At the front of our potting table, each long drive belt turns round an idler that must be adjustable. I need the shelf that carries the idler's slider and lets a fitter tension the belt; 120 a year.

Take the idler's axis as datum, with "in" toward the table's middle. The shelf is fixed to the frame's front rail, whose inner face is 65 mm out from the axis and is flat from 8 mm below the slider's sole to 40 mm above it. The slider is a block 40 mm wide, 80 mm long and 42 mm high, centred on the axis, which lies 28 mm above its sole. Two M6 screws from below hold it, 24 mm each side of the axis. It needs 8 mm of movement each way, pushed outward by an M8 screw at axis height. The belt's middle runs 34 mm beside the slider's middle and pulls inward with up to 750 N. The deck's edge passes 47 mm above the slider's sole.

Belt pull and screw push act at the same height, so one bent plate can take both: a floor under the slider, and an upturned end for the screw. It is 8 mm S235, 40 mm wide, laser-cut, bent, and welded to the rail.

The upturned end stands 62 mm in from the axis and 44 mm high, under the deck's edge. Its M8 thread, 28 mm up, has 8 mm of metal. The bend's 12 mm inner radius leaves 10 mm before the slider, enough for its 8 mm of travel. Two slots, 6.6 mm wide and 22.6 mm long, give the screws the same travel.

The weakest section is beside a slot, 33.4 × 8 mm. There 750 N, acting 32 mm above the plate's middle, bends it to about 67 MPa, and the belt's 34 mm offset adds some 12 MPa. Mild steel has ample margin.

CAD program (OpenSCAD, mm):

```openscad
// Idler shelf. The idler's slider lies on it; a jack screw in the upturned end tensions the long belt.
// x = 0 is the slider's middle, y = 0 lies under the idler's axis with +y in, and z = 0 is the floor's top, 28 mm below the axis.

$fn = 96;

TUBE = 60;
IDLER_Y = 125;
SHELF_T = 8;
SHELF_TOP = 44;
BEND_R = 12;  // inner radius
SLIDER = [40, 80, 42];
CLEAR_M6 = 6.6;
JACK_D = 8;  // M8 thread
JACK_Z = 28;
JACK_WALL = 62;
SLIDER_SCREW_Y = 24;
eps = 0.01;

function arc(centre, r, from, to, steps = $fn / 4) =
    [for (i = [0 : steps])
        let (a = from + (to - from) * i / steps)
        centre + r * [cos(a), sin(a)]];

// Section of the bent sheet, drawn in y, z.
module folded() {
    bend = [JACK_WALL - BEND_R, BEND_R];
    polygon(concat(
        [[TUBE - IDLER_Y, -SHELF_T]],
        arc(bend, BEND_R + SHELF_T, -90, 0),
        [[JACK_WALL + SHELF_T, SHELF_TOP], [JACK_WALL, SHELF_TOP]],
        arc(bend, BEND_R, 0, -90),
        [[TUBE - IDLER_Y, 0]]
    ));
}

// Slot along y, with its overall length.
module slot(length, width) {
    hull()
        for (s = [-1, 1])
            translate([0, s * (length - width) / 2])
                circle(d = width);
}

difference() {
    rotate([90, 0, 90])
        linear_extrude(SLIDER[0], center = true)
            folded();

    // Slider screws
    for (s = [-1, 1])
        translate([0, s * SLIDER_SCREW_Y, -SHELF_T - eps])
            linear_extrude(SHELF_T + 2 * eps)
                slot(CLEAR_M6 + 16, CLEAR_M6);

    // Jack screw
    translate([0, JACK_WALL + SHELF_T + eps, JACK_Z])
        rotate([90, 0, 0])
            cylinder(d = JACK_D, h = SHELF_T + 2 * eps);
}
```
